Two carbon brushes must be held, insulated, against a 12 mm commutator in a small motor that runs hot and sparks a little. Distances run from the tube's end, rearward. The brushes lie opposite each other, with their axis at 6.15. Each slides in a channel of 0.4 mm brass, 4.1 x 5.1 mm inside and open toward the rear, between 7 and 13.9 mm from the motor's axis. A 2.5 mm rivet holds each channel by an end wall 19.2 mm from that axis, and its live rim must not be touched from outside. Springs press with 1.1 N. The shield's wall runs from 10.2 to 12. It has two opposite slots, open at the back, 14 mm wide at the tube, whose flanks close in at 3 degrees, with floors 16.5 mm from the axis. Brushes must be held back during assembly. 20,000 a year.

It must insulate, stay stiff when hot and not burn, so I use glass-filled PA6 of grade V0, injection moulded.

A plate 1.5 mm thick lies on the shield's wall and closes the open side of the brass channels. Its 14 mm hole clears the commutator by 1 mm. Two ears stand up from it, 13.8 mm wide, with the slots' own 3 degrees on their flanks. They fill the slots, stop the plate from turning and centre it on the slots' floors. They end 0.2 mm short of the tube, so the tube seats on the shield and not on plastic.

The ears are 2.3 mm thick and take the rivets. A recess of 4.2 mm, 0.4 deep, keeps each live rim, 0.3 thick, 0.1 mm below the surface, where no flat bracket or clamp touches it. A fingertip would still reach it in an open recess, so once each rivet is set, its hollow end and the recess are filled flush with a heat-resistant epoxy paste of grade V0. That leaves 0.1 mm of resin over most of the rim, but only about 0.05 on its rearward side, where the ear's rounding runs into the recess. It costs two dabs and a cure for each plate. Low ribs, 2 mm high, keep the channels straight. Two 1.2 mm holes let a wire pin the brushes back until the plate is over the commutator.

The model, in CadQuery:

```python
"""Brush plate."""

import math
import cadquery as cq

ROOT_R = 0.5  # at the outer roots of the ribs
LEAD_IN = 0.3
REAR_L = 12
EAR_W, EAR_OUT, EAR_R, EAR_ROUND, EAR_END = 14, 21.6, 22, 4.5, 11.7  # the brush plate's ears in the shield's slots
REAR_WALL = 1.8
SLOT_FLOOR = 16.5
PLASTIC_DRAFT = 0.5
SHUT_DRAFT = 3  # on the ears' flanks, as on the shield's slots
PLATE_D, PLATE_T, PLATE_HOLE, EAR_T, EAR_PLAY = 29, 1.5, 14, 2.3, 0.1
EAR_GAP = 0.2  # to the tube's end, which must seat on the shield
FENCE_T, FENCE_H = 1, 2  # ribs beside the guides
BRUSH_W = 4
BRUSH_H = 5
BRUSH_PLAY = 0.1
HOLD_AT = 12.5
HOLD_D = 1.2
GUIDE_T = 0.4
GUIDE_FROM = 7
GUIDE_WALL_L = 6.9
EYELET_HOLE = 2.6
EYELET_SINK, EYELET_SINK_D = 0.4, 4.2  # its rim lies under the ear's face, and is covered flush with epoxy once it is set
REAR_FLOOR = REAR_L - REAR_WALL
PLATE_Z = REAR_FLOOR - PLATE_T
BRUSH_Z = PLATE_Z - (BRUSH_H + BRUSH_PLAY) / 2
GUIDE_W = BRUSH_W + BRUSH_PLAY
EAR_FACE = EAR_OUT - BRUSH_Z * math.tan(math.radians(PLASTIC_DRAFT))  # at the eyelet
GUIDE_END = EAR_FACE - EAR_T


def slope(angle):
    return math.tan(math.radians(angle))


def taper_pin(d, start, end, angle):
    """A boss or cored hole along z: d across at start, narrowing toward end."""
    r = d / 2
    return (
        cq.Workplane("XZ")
        .polyline([(0, start), (r, start), (r - abs(end - start) * slope(angle), end), (0, end)])
        .close()
        .revolve(360, (0, 0, 0), (0, 1, 0))
    )


def ear_outline():
    """An ear, seen along the brushes; its flanks follow the shield's slot."""
    half, narrow = EAR_W / 2 - EAR_PLAY, EAR_END * slope(SHUT_DRAFT)
    return (
        cq.Workplane("YZ", origin=(-EAR_R, 0, 0))
        .polyline([(-half, 0), (half, 0), (half - narrow, EAR_END), (narrow - half, EAR_END)])
        .close()
    )


def brush_plate_outside():
    """What the brush plate fills in the rear shield, before it is hollowed between its ears. The ears' heels centre it on the slots' floors."""
    lean, heel = EAR_END * slope(PLASTIC_DRAFT), SLOT_FLOOR + EAR_PLAY
    ear = [(EAR_OUT, 0), (EAR_OUT - lean, EAR_END), (heel + 2 * EAR_PLAY, EAR_END), (heel, REAR_FLOOR)]
    return (
        cq.Workplane("XZ", origin=(0, EAR_W, 0))
        .polyline(ear + [(-x, z) for x, z in ear[::-1]])
        .close()
        .extrude(2 * EAR_W)
        .edges("|Y and >Z")
        .filter(lambda edge: abs(edge.Center().x) > GUIDE_END)
        .fillet(EAR_ROUND)
        .intersect(ear_outline().extrude(2 * EAR_R))
        .intersect(taper_pin(2 * EAR_R, EAR_GAP, EAR_END, PLASTIC_DRAFT))
    )


def eyelet_tool():
    """The eyelet's hole through the ear on +x, and the recess for its rolled rim."""
    seat = (EAR_FACE - EYELET_SINK, 0, BRUSH_Z)
    hole = cq.Workplane("YZ", origin=seat).circle(EYELET_HOLE / 2).extrude(-EAR_T)
    recess = cq.Workplane("YZ", origin=seat).circle(EYELET_SINK_D / 2).extrude(EAR_T)
    return hole.union(recess)


def between_ears():
    inner, lean = EAR_OUT - EAR_T, PLATE_Z * slope(PLASTIC_DRAFT)
    return (
        cq.Workplane("XZ", origin=(0, EAR_W, 0))
        .polyline([(-inner, 0), (inner, 0), (inner - lean, PLATE_Z), (lean - inner, PLATE_Z)])
        .close()
        .extrude(2 * EAR_W)
        .edges("|Y and >Z")
        .fillet(0.3)
    )


plate = (
    brush_plate_outside()
    .cut(between_ears())
    .union(taper_pin(PLATE_D, PLATE_Z, REAR_FLOOR, 1))
    .cut(taper_pin(PLATE_HOLE, PLATE_Z, REAR_FLOOR, 1))
    .cut(taper_pin(PLATE_HOLE + 2 * LEAD_IN, PLATE_Z, PLATE_Z + 2 * LEAD_IN, 45))
)

# fences beside the guides
fences = (
    cq.Workplane("XY", origin=(0, 0, PLATE_Z))
    .rarray(2 * GUIDE_FROM + GUIDE_WALL_L, GUIDE_W + 2 * GUIDE_T + FENCE_T + BRUSH_PLAY, 2, 2)
    .rect(GUIDE_WALL_L, FENCE_T)
    .extrude(-FENCE_H, taper=1)
)
plate = (
    plate.union(fences)
    .edges()
    .filter(
        lambda edge: abs(edge.Center().z - PLATE_Z) < 0.01
        and GUIDE_W / 2 + FENCE_T < abs(edge.Center().y) < GUIDE_W
    )
    .fillet(ROOT_R)
)

eyelet = eyelet_tool()
plate = plate.cut(eyelet).cut(eyelet.rotate((0, 0, 0), (0, 0, 1), 180))

holds = (
    cq.Workplane("XY", origin=(0, 0, PLATE_Z - 1))
    .pushPoints([(HOLD_AT, 0), (-HOLD_AT, 0)])
    .circle(HOLD_D / 2)
    .extrude(PLATE_T + 2)
)
result = plate.cut(holds)
```
